When an autopilot lets go, this sliding valve must join both ends of its steering cylinder to the reservoir line; when it is engaged, it must shut them. It slides in a honed 12 mm sleeve. Depths from the sleeve's mounting face: two rows of six 4.5 mm ports, one row per cylinder end, are centred at 23.5 and 48.5 mm. A solenoid's 6 mm pin rests on the valve at 8 mm and pushes it 3.5 mm deeper, with 22 N, or an estimated 15 N when hot on a low battery. A spring of 11 mm outside diameter returns it; its seat is at 70 mm and it is 13 mm long at rest, rising from 8 to 14 N. The sleeve's inner end opens to the reservoir line; its outer end is closed by the solenoid and reaches the reservoir only through the valve. The first row may see 95 bar and the second 125. Open flow is 126 cm³/s; shut, leakage must stay under 4.5 cm³ a minute at 64 bar. 400 yearly.

With only 8 N left to return it, the spool must not feel the oil's pressure. It is hollow, so both ends sit at reservoir pressure, and the cylinder oil acts only from the sides. Shallow grooves, 0.5 mm wide, spread that side pressure all round, so that it clamps the spool to one wall far less.

The land between the two rows of ports needs most of them. With the valve shut, 11 mm of it can have about 100 bar at one end and none at the other. If that stretch were plain, a slight taper left by grinding could press the spool aside with up to 0.27 × 11 × 12 × 10 = 356 N; at a friction of 0.1 that would hold it with 36 N, against the spring's 14. Three grooves, centred 31.8, 34.55 and 37.3 mm deep at rest, divide it in four and cut that to about 6%, or 2 N. The 1.8 mm of land that seals the deeper side of the second row stays bare, as a groove there would add to the leak. With 125 bar across it, it can press with 0.27 × 1.8 × 12 × 12.5 = 73 N and so hold the spool with about 7 N, half of the spring's 14. The spool's return with 125 bar on the second row must still be tested.

Two 5 mm grooves do the switching. At rest they uncover the ports by 1.7 mm, about 33 mm² per row; pushed in, they leave 1.8 mm of overlap. Oil passes through four 3.5 mm holes per groove into a 7 mm bore. The solenoid's pin covers the 3 mm vent at the top, so a 2.5 mm cross hole below it lets oil in and out as the spool moves.

It is turned from 16MnCr5, case-hardened, and ground to its own sleeve with 0.008 mm of play. That fit is what limits the leak, which still has to be measured. The two stay a pair.

CAD program (OpenSCAD, mm):

```openscad
// Clutch spool. Z = 0 is the sleeve's mounting face, and depths run toward -z.

$fn = 96;
eps = 0.01;

POINT = 0.3;  // height of a drill's point over its diameter
BLOCK_FAR = 36;
PORT_Y = 12.5;
CLUTCH_PORT = 4.5;
CLUTCH_OPENING = 1.7;  // how far the spool's grooves uncover the ports with the coil off; the rest of the stroke is overlap
GALLERIES = [PORT_Y - BLOCK_FAR, -PORT_Y - BLOCK_FAR];
SPOOL_D = 12;
SPOOL_TOP = -8;
SPOOL_END = -57;
SPOOL_NECK = 9.5;
SPOOL_GROOVE_W = 5;
SPOOL_HEAD = 5;
SPOOL_PLAY = 0.008;  // each spool is ground to match its honed sleeve
SPOOL_BORE = 7;
SPOOL_BORE_L = 34;
SPOOL_HOLE = 3.5;
SPOOL_VENT = 3;
SPOOL_HEAD_HOLE = 2.5;
BALANCE_AT = [3.5, 8.5];  // grooves that spread the pressure round the spool, so that it clamps less to one side
BALANCE_W = 0.5;
BALANCE_DEPTH = 0.3;
MIDDLE_BALANCE_AT = [11.5, 14.25, 17];  // three more, from the second row's edge, divide the long land between the rows

SPOOL_EDGES = [for (z = GALLERIES) z - CLUTCH_PORT / 2 + CLUTCH_OPENING];
SPOOL_HOLES = [for (edge = SPOOL_EDGES) edge - SPOOL_GROOVE_W / 2];
SPOOL_HEAD_HOLE_AT = SPOOL_TOP - SPOOL_HEAD / 2;

module spool_profile() {
    r = (SPOOL_D - SPOOL_PLAY) / 2;
    neck = SPOOL_NECK / 2;
    shoulder = SPOOL_TOP - SPOOL_HEAD;
    chamfer = 0.2;
    polygon([
        [0, SPOOL_END],
        [r - 0.2, SPOOL_END],
        [r - 0.2, SPOOL_END + 0.6],
        [r, SPOOL_END + 1],
        [r, shoulder - chamfer],
        [r - chamfer, shoulder],
        [neck, shoulder],
        [neck, SPOOL_TOP - chamfer],
        [neck - chamfer, SPOOL_TOP],
        [0, SPOOL_TOP]
    ]);
}

// Section of a groove, open to the outside
module groove(root, z, width) {
    translate([root / 2, z]) square([SPOOL_D, width]);
}

module balance_groove(z) {
    groove(SPOOL_D - 2 * BALANCE_DEPTH, z, BALANCE_W);
}

// Section of the blind bore, with its drill point, and of the vent above it
module bore_profile() {
    bore_top = SPOOL_END + SPOOL_BORE_L;
    polygon([
        [-eps, SPOOL_END - eps],
        [SPOOL_BORE / 2, SPOOL_END - eps],
        [SPOOL_BORE / 2, bore_top],
        [0, bore_top + POINT * SPOOL_BORE],
        [-eps, bore_top + POINT * SPOOL_BORE]
    ]);
    translate([-eps, bore_top])
        square([SPOOL_VENT / 2 + eps, SPOOL_TOP - bore_top + eps]);
}

module cross_holes(d, heights, length, angles = [0]) {
    for (z = heights, a = angles)
        translate([0, 0, z]) rotate([0, 90, a])
            cylinder(d = d, h = length, center = true);
}

difference() {
    rotate_extrude() difference() {
        spool_profile();
        for (edge = SPOOL_EDGES) {
            for (at = BALANCE_AT) balance_groove(edge + at);
            groove(SPOOL_NECK, edge - SPOOL_GROOVE_W, SPOOL_GROOVE_W);
        }
        for (at = MIDDLE_BALANCE_AT) balance_groove(SPOOL_EDGES[1] + at);
        bore_profile();
    }
    cross_holes(SPOOL_HOLE, SPOOL_HOLES, SPOOL_D, [0, 90]);
    cross_holes(SPOOL_HEAD_HOLE, [SPOOL_HEAD_HOLE_AT], SPOOL_D);
}
```
